On the front of a soft toy robot sits a red panel that carries its buttons. It should look like rolled-out dough laid round the body, and stand out by 1 to 2 mm.

Positions are from the panel's middle; widths run along the curve.
- Body: an upright foam barrel of about 18.3 mm radius, moulded with a shallow dent to match the panel. It is straight up to 10 mm above the middle. Below, a badge begins at 10 mm.
- Three buttons, 4.8 mm in diameter, sit 4.8 mm below the middle, at -6.6, 0 and +6.6 mm. Each has a stem of 2.96 mm diameter and 1.45 mm length.
- A second panel, 17 × 9 mm, is glued on top, with its middle 3.3 mm higher.
- No load but handling. Colour right through.
- 50,000 a year.

A panel that stands out so little is too thin to mould in foam, which in our process fills only from about 3 mm. So it is die-cut from 1.5 mm foam sheet and then laid over a round form. The sheet is just thick enough for the buttons' stems.

The inner radius is 18.1 mm, a little tighter than the barrel, so that the panel beds into its dent and the edges don't lift. At 21.6 × 18.6 mm it stays clear of the badge and of the body's upper rounding, and leaves a red border round the second panel.

The three 3.0 mm holes are cut in the same stroke as the outline, so the buttons line up without a jig. At least 2.7 mm of foam is left between a hole and the edge, and 3.6 mm between holes. The corners are rounded by 0.7 mm.

The model, in OpenSCAD:

```openscad
// Chest plate. The origin is on the axis of its curve, level with the panel's middle; the panel faces -Y.

$fn = 96;

PLATE_R = 18.1;
PLATE_T = 1.5;
PLATE_CORNER = 0.7;
CHEST_W = 21.6;
CHEST_H = 18.6;
STEM_D = 3;
LOWER_BUTTONS = [-6.6, 0, 6.6];
LOWER_DROP = 4.8;

eps = 0.01;

function degrees(rad) = rad * 180 / PI;

// A place at radius r whose Z points out of the plates; along is measured in the middle of the chest plate.
module round_plate(along, rise, r) {
    rotate([0, 0, degrees(along / (PLATE_R + PLATE_T / 2))])
        translate([0, -r, rise])
            rotate([90, 0, 0])
                children();
}

// What rounding takes off a corner at the origin, with the plate on its -X, -Y side.
module corner_waste(r) {
    difference() {
        translate([-r, -r]) square(r + eps);
        translate([-r, -r]) circle(r);
    }
}

// Rolled-out dough, cut square and laid round the body's front.
module curved_plate(r, wide, high) {
    angle = degrees(wide / (r + PLATE_T / 2));
    difference() {
        rotate([0, 0, -90 - angle / 2])
            rotate_extrude(angle = angle, $fn = 360)
                translate([r, -high / 2])
                    square([PLATE_T, high]);
        for (side = [0, 1], end = [0, 1])
            mirror([side, 0, 0])
                mirror([0, 0, end])
                    rotate([0, 0, angle / 2])
                        translate([0, -(r - PLATE_T), high / 2])
                            rotate([90, 0, 0])
                                linear_extrude(3 * PLATE_T)
                                    corner_waste(PLATE_CORNER);
    }
}

module holed_plate(r, wide, high, buttons, rise) {
    difference() {
        curved_plate(r, wide, high);
        for (along = buttons)  // for the buttons' stems
            round_plate(along, rise, r)
                cylinder(d = STEM_D, h = 3 * PLATE_T, center = true);
    }
}

holed_plate(PLATE_R, CHEST_W, CHEST_H, LOWER_BUTTONS, -LOWER_DROP);
```
